A roll feeder's two upright side plates, each 20 mm thick and 1,560 mm long, need a foot that fixes them to a machine base. Taking the plate's front end and outer face as datum, the base has tapped M16 holes at 80, 950 and 1,460 mm along, all 35 mm outboard. A 10 mm dowel goes at 1,200 mm on the same line; its hole is made through foot and base together, once the feeder stands square. The base ends 80 mm outboard of the plate. At peak drive torque each foot passes 8.5 kN along the strip, and the feeder must return to the same squareness after removal. Twelve are needed a year, and left and right should not differ.

The foot has to spread a plate's edge on to three bolts and keep one exact position. I cut it from 20 mm S235 plate by laser, 1,560 × 140 mm, and weld the side plate on top. The foot reaches 70 mm outboard, so the bolts sit midway between plate and edge. A 24 mm bolt head then leaves about 21 mm to the side plate for a socket.

The bolt holes are 17.5 mm, so the feeder can be turned until it is square. Friction under three M16 bolts carries the 8.5 kN. The dowel hole is left out of the laser cut. Once the feeder is square and bolted down, foot and base are drilled and reamed as one to 9.97 mm; the feeder then comes off, and the base's hole is opened to 10 mm with a hand reamer. The pin is pressed in here and is a push fit in the base. All holes go straight through a flat plate, so the same piece turned over serves the other side.

The model, in CadQuery:

```python
"""Feeder sole."""

import cadquery as cq

CLEAR = {3: 3.2, 4: 4.5, 5: 5.5, 6: 6.6, 8: 9, 10: 11, 12: 13.5, 14: 16, 16: 17.5, 20: 22}
DOWEL_SEAT = 9.97
SOLE = 20  # the foot's thickness
FEEDER_BOLTS_X, FEEDER_BOLT_Y = (5480, 6350, 6860), 835
FEEDER_DOWEL_X = 6600
INNER = 780  # from the machine's centre line to the side plates' inner faces
FEEDER_X = (5400, 6960)

hole_y = FEEDER_BOLT_Y - INNER - 20

result = (
    cq.Workplane("XY")
    .box(FEEDER_X[1] - FEEDER_X[0], 140, SOLE, centered=(False, True, False))
    .faces(">Z")
    .workplane(origin=(0, 0, SOLE))
    .pushPoints([(x - FEEDER_X[0], hole_y) for x in FEEDER_BOLTS_X])
    .hole(CLEAR[16])
    .pushPoints([(FEEDER_DOWEL_X - FEEDER_X[0], hole_y)])
    .hole(DOWEL_SEAT)
)
```
